- Job: ties the two sides of a paver laying machine's welded frame together. One design serves four places: two under the floor, one under the engine deck, one high between the boom posts.
- Datum: the machine's middle plane.
- Ends: meet flat faces of sills or posts at 570 mm on each side. Those members are 60 mm wide.
- Two upright side plates, 8 mm thick, hold the three lower beams at 390 to 398 mm on each side.
- The floor sheet lies on the two floor beams and needs a flat top.
- Load: 5 kN up or down at 600 mm from the middle, where a boom post stands.
- Outdoors, with water and cement dust.
- 600 a year.

The beam sticks out past the side plate, and that overhang decides the section. 5 kN at 600 - 398 = 202 mm makes 1.0 kN m. A square tube of 60 × 60 × 3 has a section modulus of about 12,000 mm³, so it sees roughly 85 MPa, well inside S355.

The 60 mm size also matches the faces of the sills and posts. The flat top carries the floor sheet, which a round tube would touch only along a line.

Both cuts are square and the length is 1,140 mm, so the tube just fills the space between the faces. There are no holes: everything is welded to it, but for two rubber bonnet pads that are glued on top of the beam under the engine deck. All four places have the same width, so the saw needs one stop setting.

The model, in CadQuery:

```python
"""Cross beam. It runs along X from its right end at x = 0; the machine's middle plane is at x = 570."""

import cadquery as cq

FRAME_TUBE = (60, 60, 4)
SILL_TUBE = (60, 60, 3)
SILL_X = 600
HALF_TUBE = FRAME_TUBE[0] / 2
BEAM_X = SILL_X - HALF_TUBE


def sawn(section, long):
    """A length of stock along X with both its cuts."""
    w, h, wall = section
    outside = cq.Workplane("YZ").rect(w, h).extrude(long).edges("|X").fillet(1.5 * wall)
    inside = (
        cq.Workplane("YZ")
        .rect(w - 2 * wall, h - 2 * wall)
        .extrude(long)
        .edges("|X")
        .fillet(0.5 * wall)
    )
    return outside.cut(inside)


beam = sawn(SILL_TUBE, 2 * BEAM_X)

result = beam
```
